A 20 mm wiring harness passes down the middle of a robot's base joint and twists up to 170° each way. Around it spins a hollow reducer shaft at about 2,800 rpm. Design the part that keeps the two apart.

Take the top face of the motor plate as zero and measure downwards. The plate is 10 mm thick with a 30 mm bore on the joint's axis, and your part is held there. The spinning shaft, with a 36 mm bore, runs from 19 to 89 mm. The harness must be shielded over all of that.

Between them, at 15 to 19 mm, a 28 × 35 × 4 lip seal turns with the shaft and keeps gear grease out of the harness. It needs a hard track: a bought steel sleeve for a 28 mm seat, with a bore of 27.97 mm so that it grips, 0.28 mm wall and 10 mm long, which must sit on your part from 12 to 22 mm. The part is fitted from above, sleeve already on.

This is a plain pipe, turned from 6061-T6 tube. The steel sleeve takes the seal's wear, so the pipe itself can be aluminium.

The 24 mm bore leaves 2 mm all round the harness. Its edges are rounded, 1.5 mm at the top and 0.6 mm at the bottom, because the wires twist against them. The pipe ends 89 mm down, level with the shaft's end.

In the motor plate it measures 30.07 mm, a press fit in the 30 mm bore. A 34 mm collar, 2 mm thick, stops it on the top face.

The sleeve's seat is 28 mm, with a shoulder above it at 12 mm. Below the seat the pipe drops to 27.6 mm, so the sleeve slides up freely and is tight only at its place. Below the seat the gap to the spinning shaft is (36 − 27.6) / 2 = 4.2 mm. With its sleeve on, the pipe is 28.56 mm across and passes through the plate's bore.

The part in FreeCAD (millimetres):

```python
"""J1 pipe. Heights run upward along the joint's axis; the top face of the motor plate, the brief's zero, is at z = 135."""

import FreeCAD as App
import Part
from FreeCAD import Vector

LEAD_IN = 0.5
CHAMFER = -LEAD_IN  # in place of a corner's radius
J1_TIGHT = 0.035


def outline(corners):
    """A face in the XZ plane through corners (x, z) or (x, z, radius); a negative radius is a chamfer. Rounded corners are square."""
    points = [Vector(c[0], 0, c[1]) for c in corners]
    edges = []
    start = last = points[0]
    for i, (x, z, *radius) in enumerate(corners):
        corner = points[i]
        size = radius[0] if radius else 0
        to_previous = (points[i - 1] - corner).normalize()
        to_next = (points[(i + 1) % len(points)] - corner).normalize()
        before = corner + to_previous * abs(size)
        after = corner + to_next * abs(size)
        if i == 0:
            start = before
        else:
            edges.append(Part.LineSegment(last, before).toShape())
        if size > 0:
            centre = before + to_next * size
            middle = centre + (corner - centre).normalize() * size
            edges.append(Part.Arc(before, middle, after).toShape())
        elif size < 0:
            edges.append(Part.LineSegment(before, after).toShape())
        last = after
    edges.append(Part.LineSegment(last, start).toShape())
    return Part.Face(Part.Wire(edges))


def turned(profile):
    """Revolves (radius, height) corners about the z axis."""
    return outline(profile).revolve(Vector(0, 0, 0), Vector(0, 0, 1), 360)


GEARCASE_TOP = 127
J1_PLATE_TOP, SPIGOT = 135, 2
J1_PIPE_D, J1_PIPE_BORE, J1_PIPE_LOW = 30, 24, 46
GEAR_SEAL, GEAR_SLEEVE = (28, 35, 4), (113, 123)  # turns with the shaft, round the pipe; the heights of its sleeve
J1_PIPE_COLLAR, J1_PIPE_GRIP, J1_PIPE_LAND = 34, GEARCASE_TOP - SPIGOT, GEAR_SEAL[0] / 2  # it is pressed in up to its collar, and is thinner below the sleeve
J1_PIPE_PROFILE = [(J1_PIPE_BORE / 2, J1_PIPE_LOW, 0.6), (J1_PIPE_LAND - 0.2, J1_PIPE_LOW, CHAMFER), (J1_PIPE_LAND - 0.2, GEAR_SLEEVE[0] - 2),
                   (J1_PIPE_LAND, GEAR_SLEEVE[0] - 1), (J1_PIPE_LAND, GEAR_SLEEVE[1]), (J1_PIPE_D / 2 - 0.3, GEAR_SLEEVE[1]),
                   (J1_PIPE_D / 2 + J1_TIGHT, J1_PIPE_GRIP), (J1_PIPE_D / 2 + J1_TIGHT, J1_PLATE_TOP), (J1_PIPE_COLLAR / 2, J1_PLATE_TOP),
                   (J1_PIPE_COLLAR / 2, J1_PLATE_TOP + 2, CHAMFER), (J1_PIPE_BORE / 2, J1_PLATE_TOP + 2, 1.5)]

result = turned(J1_PIPE_PROFILE)
Part.show(result)
```
